- Left main beam of a crop-spraying drone's frame. Datum: y forward from the aircraft's centre, z up from the beam's mid-height.
- Neighbours leave it 35 mm of width and 70 mm of height.
- Inboard: cross members at y 195, −165, −344, each with two M8 at z ±25; battery guide, M5 at y −255, z ±14.
- Outboard: two arm flanges, M8 at y ±116 and ±277, z ±25. Each arm lifts with 580 N, 620 mm outboard.
- Inside: a backing plate under each pair of M8 heads, 64.4 mm high, 24 mm wide and 5 mm thick, on the inboard wall for the cross members and on the outboard wall for the arms.
- Below: leg sockets at y ±308, four M5 on an 18 mm square; floors, M4 at y 355 and −380.
- On top: latch, M4 at y −243 and −267, 5.5 mm inboard of centre.
- Tank pins, 6 mm, in rubber: y −55 and 80, z 0.
- Covers, outboard: M4 at z 27, y 330, 358, −380, −400.
- Leads and hoses cross in 28 mm ways: outboard y ±165, ±212; inboard y 224, 256, −385.
- Rain and chemicals; 400 a year.

Each arm twists the beam with 580 N × 0.62 m = 360 N m, and cables have to pass through it. Both ask for a closed hollow section. I use 35 × 70 mm box in 6061-T6 with 2.5 mm walls, sawn to 778 mm so that it runs 8 to 12 mm past the last cover screws.

All the rest is holes, drilled in a jig. Each M8 screw bears on one wall from inside, over a 5 mm backing plate that leads its pull into the beam's corners and spares the thin wall, so the opposite wall has a 13.5 mm hole that lets its 13 mm head and the key through. The leg sockets' M5 screws go in the same way, through 9.5 mm holes in the top.

A 2.5 mm wall holds only about three turns of an M5 thread. The covers, floors, latch and battery guide therefore get holes for countersunk rivet nuts, 6 mm for M4 and 7 mm for M5. The tank pins pass 10 mm grommet holes in the inner wall, with 11 mm holes opposite to put them in through. Anodising protects the beam from the spray.

CAD program (OpenSCAD, mm):

```openscad
// Left rail.

$fn = 96;
eps = 0.01;

ARM_Z = 640;
RAIL_W = 35;
RAIL_H = 70;
RAIL_WALL = 2.5;
RAIL_CORNER = 2;
RAIL_OUT = 180;
RAIL_X = RAIL_OUT - RAIL_W / 2;
RAIL_Y = [-408, 370];
CROSS_Y = [195, -165, -344];
PORT_Z = 25;
ACCESS_D = 13.5;
// cable ways in the rails
WAY_D = 28;
ARM_WAYS = [165, 212];
NOSE_WAYS = [224, 256];
TAIL_WAY = -385;
DECK_SCREWS = [[100, 195], [RAIL_X, 355]];
TRAY_SCREWS = [[100, -344], [RAIL_X, -380]];
COVER_SCREW_Z = 667;
NOSE_SCREWS = [330, 358];
TAIL_SCREWS = [-380, -400];
FLANGE_SCREWS = [116, 277];
LEG_Y = 308;
SOCKET_SCREW = 9;
TANK_SCREWS = [-55, 80];
BATTERY_Y = -255;
LATCH_X = 157;
LATCH_SCREW = 12;
GUIDE_SCREW_Z = 14;
GROMMETS = [WAY_D, 10, 14];
CLEAR_M5 = 5.5;
CLEAR_M8 = 9;
BOTH = [1, -1];
CORNERS = [[1, 1], [-1, 1], [-1, -1], [1, -1]];

module rounded(w, h, r) {
    offset(r = r) square([w - 2 * r, h - 2 * r], center = true);
}

// A hole through one wall, from its outside face at z = 0 upwards.
module drill(d, sink = 0) {
    translate([0, 0, -eps]) {
        cylinder(d = d, h = RAIL_WALL + 1 + eps);
        if (sink > 0)
            cylinder(r1 = sink / 2 + eps, r2 = 0, h = sink / 2 + eps);
    }
}

// Holes through the outer wall, the inner wall and the top or bottom.
module outer(y, z, d, sink = 0) {
    translate([-RAIL_W / 2, y, z]) rotate([0, 90, 0]) drill(d, sink);
}

module inner(y, z, d, sink = 0) {
    translate([RAIL_W / 2, y, z]) rotate([0, -90, 0]) drill(d, sink);
}

module flat(up, x, y, d, sink = 0) {
    translate([x, y, up * RAIL_H / 2])
        rotate([up > 0 ? 180 : 0, 0, 0]) drill(d, sink);
}

// The holes that take a rivet nut or a grommet; the walls are too thin to tap.
module rail_seats() {
    // M4
    for (y = concat(NOSE_SCREWS, TAIL_SCREWS))
        outer(y, COVER_SCREW_Z - ARM_Z, 6, sink = 7);
    for (p = [DECK_SCREWS[1], TRAY_SCREWS[1]])
        flat(-1, 0, p[1], 6, sink = 7);
    for (s = BOTH)
        flat(1, RAIL_X - LATCH_X, BATTERY_Y + s * LATCH_SCREW, 6, sink = 7);

    // M5
    for (s = BOTH)
        inner(BATTERY_Y, s * GUIDE_SCREW_Z, 7, sink = 8);

    // tank
    for (y = TANK_SCREWS)
        inner(y, 0, GROMMETS[1]);

    // ways
    for (end = BOTH, y = ARM_WAYS)
        outer(end * y, 0, WAY_D);
    for (y = concat(NOSE_WAYS, [TAIL_WAY]))
        inner(y, 0, WAY_D);
}

module rail_holes() {
    rail_seats();

    // each screw bears on its backing plate at one wall and is reached through the other
    for (y = CROSS_Y, s = BOTH) {
        inner(y, s * PORT_Z, CLEAR_M8);
        outer(y, s * PORT_Z, ACCESS_D);
    }
    for (end = BOTH) {
        for (y = FLANGE_SCREWS, s = BOTH) {
            outer(end * y, s * PORT_Z, CLEAR_M8);
            inner(end * y, s * PORT_Z, ACCESS_D);
        }
        for (c = CORNERS) {
            flat(-1, c[0] * SOCKET_SCREW, end * LEG_Y + c[1] * SOCKET_SCREW, CLEAR_M5);
            flat(1, c[0] * SOCKET_SCREW, end * LEG_Y + c[1] * SOCKET_SCREW, 9.5);
        }
    }
    for (y = TANK_SCREWS)
        outer(y, 0, 11);
}

module rail() {
    difference() {
        translate([0, RAIL_Y[1], 0])
            rotate([90, 0, 0])
                linear_extrude(height = RAIL_Y[1] - RAIL_Y[0])
                    difference() {
                        rounded(RAIL_W, RAIL_H, RAIL_CORNER);
                        square([RAIL_W - 2 * RAIL_WALL, RAIL_H - 2 * RAIL_WALL], center = true);
                    }
        rail_holes();
    }
}

rail();
```
